Under the cooler pack of a mowing machine there is a gap of 5 mm, through which fan air would escape instead of crossing the cores. The part closes it. The pack's flat underside is 824 mm wide and runs 178 mm back from its fan shroud's front plate; a flat steel floor lies below and ends 3 mm short of the pack's rear edge. Chaff has to fall through two slots in both, each 34 by 350 mm, centred 33 mm behind that plate and 195 mm to either side of the middle. The floor has them; the shroud's bottom rim, which lies above them, is still drawn closed. The pack hangs on rubber mounts and trembles. One per machine, 80 a year.

A single sheet of foam, 6 mm thick, fills the 5 mm gap with 1 mm of squeeze. That keeps it in touch while the pack moves on its mounts, yet hardly loads them.

I cover the whole underside, 824 by 174 mm, and don't lay narrow strips round the edge: one piece has no joints to leak and is quick to stick down. It stops 4 mm short of the pack's rear edge.

The two chaff slots are cut to the same 34 by 350 mm as those in the floor, with 8 mm corner radii, so no ledge catches the chaff there. As drawn, though, no chaff reaches them, because the shroud's rim above is closed. It needs the same two slots, 34 by 350 mm and in line with these, before it is made. The outline is flat and simple, which suits a plain steel-rule die.

The model, in CadQuery:

```python
"""Floor seal. x runs to the rear, and the rear face of the shroud's front plate lies at x = 1118; y = 0 is the middle, z = 0 the floor's top."""

import cadquery as cq

CORE_X = 1246
CORE_Y = 207
CORE_SIZE = (100, 410, 660)
SHROUD_X = 1118
CORE_REAR = CORE_X + CORE_SIZE[0] / 2
CHAFF_X = 1151
CHAFF_SLOT = (34, 350)
CHAFF_SLOTS = [(CHAFF_X, y) for y in (-195, 195)]
GASKET = 6

chaff_slots = (
    cq.Workplane("XY")
    .pushPoints(CHAFF_SLOTS)
    .rect(*CHAFF_SLOT)
    .extrude(GASKET)
    .edges("|Z")
    .fillet(8)
)

result = (
    cq.Workplane("XY")
    .moveTo(SHROUD_X, 0)
    .rect(CORE_REAR - 4 - SHROUD_X, 2 * CORE_Y + CORE_SIZE[1], centered=(False, True))
    .extrude(GASKET)
    .cut(chaff_slots)
)
```
